Input pinion of a planetary gearhead, carried by the end of a motor shaft. Datum: the shaft's front face, forward positive.

- 9 teeth, module 0.3, 20° pressure angle.
- Three planets of 36 teeth, profile shift −0.5, root diameter 9.75 mm, run round it at 6.75 mm centre distance, from 0.5 to 8.5 mm. Their teeth are thinned by 0.03 mm; the mesh needs 0.06 mm of backlash.
- A carrier disc turns at 8.9 mm and must not be touched.
- The shaft is 5 mm across, of soft stainless steel, with a reamed socket 3.17 mm in diameter and 6 mm deep, and a 60° mouth of 3.8 mm.
- Torque 0.15 N m in normal use, before losses: 37 N a mesh, or 111 N if one planet takes it all. A stalled motor gives 0.24 N m. Up to 1,800 rpm, in grease.
- 5,000 a year.

Nine teeth at 20° are undercut unless shifted by (17 − 9) / 17 = 0.47 of a module. I use 0.5, which also cancels the planets' −0.5 and keeps the centre distance.

The root is then 2.25 mm across and twists at 107 MPa under 0.24 N m. The part is 16MnCr5, hobbed from end to end and case hardened all over. Running the teeth through the shank lets the hob pass straight along, with no run-out groove to weaken the neck.

- Behind the datum the teeth run on for 5 mm, ground down to 3.2 mm, a 0.03 mm press in the socket. A short 60° cone seats in the shaft's mouth and fixes the depth.
- The tip is topped to 3.5 mm, which leaves more land on the pointed teeth.
- The teeth end at 8.7 mm, 0.2 mm short of the carrier, with a 0.3 mm chamfer that leads them into mesh.

The part in FreeCAD (millimetres):

```python
"""Sun. Full teeth forward of z = 0; behind it they are ground down to a splined shank."""

from math import acos, cos, degrees, pi, radians, sin, tan

import FreeCAD as App
import Part
from FreeCAD import Vector

lead_in = 0.3
centre_angle = 60
module, pressure_angle, shift, tooth_thinning = 0.3, 20, 0.5, 0.03
sun_teeth = 9
sun_d = 3.5
sun_root_d = module * (sun_teeth - 2.5 + 2 * shift)
sun_width = 8.7
sun_shank_d = 3.2
sun_shank_length = 5
sun_seat_mouth = 3.8


def polar(r, angle):
    return Vector(r * cos(radians(angle)), r * sin(radians(angle)), 0)


def half_section(*points):
    """The (radius, z) outline of a turned shape."""
    corners = [Vector(r, 0, z) for r, z in points]
    return Part.Face(Part.makePolygon(corners + corners[:1]))


def centre_depth(d):
    """How deep the cone of a centre hole is, from a mouth of that size."""
    return d / 2 / tan(radians(centre_angle / 2))


def flank(teeth, profile_shift, thinning, r):
    """Degrees from the middle of an involute tooth to its flank at radius r."""
    alpha, pitch_r = radians(pressure_angle), module * teeth / 2
    at_r = acos(min(pitch_r * cos(alpha) / r, 1))
    thickness = module * (pi / 2 + 2 * profile_shift * tan(alpha)) - thinning
    return degrees(thickness / (2 * pitch_r) + tan(alpha) - alpha - tan(at_r) + at_r)


def gear_outline(teeth, profile_shift, thinning, root_d, tip_d):
    """Spur teeth, the first of them on +x."""
    root, tip, pitch = root_d / 2, tip_d / 2, 360 / teeth
    foot = max(root, module * teeth / 2 * cos(radians(pressure_angle)))
    half = {r: flank(teeth, profile_shift, thinning, r) for r in (foot, (foot + tip) / 2, tip)}
    rising = [polar(r, -angle) for r, angle in half.items()]
    falling = [polar(r, angle) for r, angle in half.items()][::-1]
    tooth = [Part.Arc(*rising), Part.Arc(rising[-1], polar(tip, 0), falling[0]), Part.Arc(*falling)]
    if foot > root:
        tooth = [Part.LineSegment(polar(root, -half[foot]), rising[0])] + tooth + [Part.LineSegment(falling[-1], polar(root, half[foot]))]
    tooth += [Part.Arc(polar(root, half[foot]), polar(root, pitch / 2), polar(root, pitch - half[foot]))]
    edges = [curve.toShape() for curve in tooth]
    return Part.Face(Part.Wire([edge.rotated(Vector(0, 0, 0), Vector(0, 0, 1), k * pitch) for k in range(teeth) for edge in edges]))


def sun_cone():
    """Where the cone between the sun's shank and its full teeth begins and ends; it seats in the mouth of the rotor shaft."""
    return [centre_depth(d) - centre_depth(sun_seat_mouth) for d in (sun_shank_d, sun_d)]


r, shank_r, (cone_from, cone_to) = sun_d / 2, sun_shank_d / 2, sun_cone()
section = half_section((0, -sun_shank_length), (shank_r - lead_in, -sun_shank_length), (shank_r, lead_in - sun_shank_length), (shank_r, cone_from),
                       (r, cone_to), (r, sun_width - lead_in), (r - lead_in, sun_width), (0, sun_width))
# The seam of the turned blank lies in a gap between two teeth
section = section.rotated(Vector(0, 0, 0), Vector(0, 0, 1), 180 / sun_teeth)
blank = section.revolve(Vector(0, 0, 0), Vector(0, 0, 1), 360)

outline = gear_outline(sun_teeth, shift, tooth_thinning, sun_root_d, sun_d + 0.05)
teeth = outline.translated(Vector(0, 0, -sun_width - 1)).extrude(Vector(0, 0, 2 * (sun_width + 1)))

result = blank.common(teeth)
Part.show(result)
```
